Design the sheet for the stator pack of a six-pole servo motor. The pack is 85 mm long and gives 3 N m for good at standstill and 2.2 N m at 3000 rpm, where the field alternates at 150 Hz.

Inside it runs a 40 mm rotor, whose field has a crest of about 0.95 T. Outside, an aluminium housing with a 74 mm seat must grip the pack when warm. The winding has nine coils, each spanning 60 degrees, with their 18 sides evenly spaced. Each side is 67 turns of 0.56 mm wire inside 0.25 mm paper, drawn in from the bore.

The sheets are turned slightly against each other along the pack. They are to be welded together with no bead outside the rim, and the first coil's place must be visible. We build 500 motors a year.

M400-50A in 0.5 mm gives 170 sheets in 85 mm and suits 150 Hz. At 85,000 a year a progressive die pays for itself.

The bore is 41 mm, for a gap of 0.5. The rim is 74.09, which gives the shrink fit in a 74 mm seat.

Each of the 18 teeth collects the field over 7.16 mm of bore. At 3.6 mm wide it carries 7.16 × 0.95 / 3.6 = 1.9 T, near saturation, which is the price of slot room. With parallel teeth, the slots widen from 4.2 to 7.7 mm before their corners are rounded. The 2 mm mouth passes the wire, and 4.8 mm of rim remains behind.

Three grooves, about 1 mm deep, keep the weld beads under the rim. They lie behind teeth, where there is most steel. A small notch marks the first coil.

The model, in CadQuery:

```python
"""Stator lamination."""

import math
import cadquery as cq

STATOR_D, STATOR_BORE = 74, 41
SHRINK = 0.09  # the aluminium housing loses 0.06 of it at 100 C, so the stack is bonded too
SHEET = 0.5
SLOTS = 18
SLOT_PITCH = 360 / SLOTS
TOOTH_W = 3.6
SLOT_MOUTH = 2
SLOT_LIP_R, SLOT_TOP_R, SLOT_FLOOR_R = 21.3, 22.2, 32.2
SLOT_CORNER = 1.5
WELDS, WELD_GROOVE_D, WELD_GROOVE = 3, 4, 1  # the pack is welded along grooves behind three teeth; the beads stay under the rim
INDEX_D = 2  # a notch in the rim marks the first coil, for stacking, winding and the way of the leads
COILS = SLOTS // 2
COIL_SPAN = 3 * SLOT_PITCH
COIL_PITCH = 360 / COILS
CROSSING = (COIL_PITCH + COIL_SPAN) / 2  # degrees along an end turn to the middle of its lap over the next


def polar(radius, angle):
    return radius * math.cos(math.radians(angle)), radius * math.sin(math.radians(angle))


INDEX_PLACE = polar(STATOR_D / 2, CROSSING)
WELD_PLACES = [polar((STATOR_D + WELD_GROOVE_D) / 2 - WELD_GROOVE, SLOT_PITCH * 1.5 + k * 360 / WELDS) for k in range(WELDS)]


def slot_half_width(radius):
    """Half the width of a slot between two teeth with parallel sides."""
    lean = math.radians(SLOT_PITCH / 2)
    return radius * math.tan(lean) - TOOTH_W / 2 / math.cos(lean)


def slot_outline():
    """A stator slot along +x, open to the bore: (x, y)."""
    side = [(STATOR_BORE / 2 - 1, SLOT_MOUTH / 2), (SLOT_LIP_R, SLOT_MOUTH / 2), (SLOT_TOP_R, slot_half_width(SLOT_TOP_R)), (SLOT_FLOOR_R, slot_half_width(SLOT_FLOOR_R))]
    return [(x, -y) for x, y in side] + side[::-1]


slot = (
    cq.Workplane("XY")
    .polyline(slot_outline())
    .close()
    .extrude(SHEET)
    .edges("|Z")
    .edges(">X")
    .fillet(SLOT_CORNER)
)
lamination = (
    cq.Workplane("XY")
    .circle((STATOR_D + SHRINK) / 2)
    .circle(STATOR_BORE / 2)
    .extrude(SHEET)
    .polarArray(0, 0, 360, SLOTS)
    .eachpoint(lambda loc: slot.val().moved(loc), combine="cut")
    .pushPoints(WELD_PLACES)
    .circle(WELD_GROOVE_D / 2)
    .cutBlind(SHEET)
    .pushPoints([INDEX_PLACE])
    .circle(INDEX_D / 2)
    .cutBlind(SHEET)
)

result = lamination
```
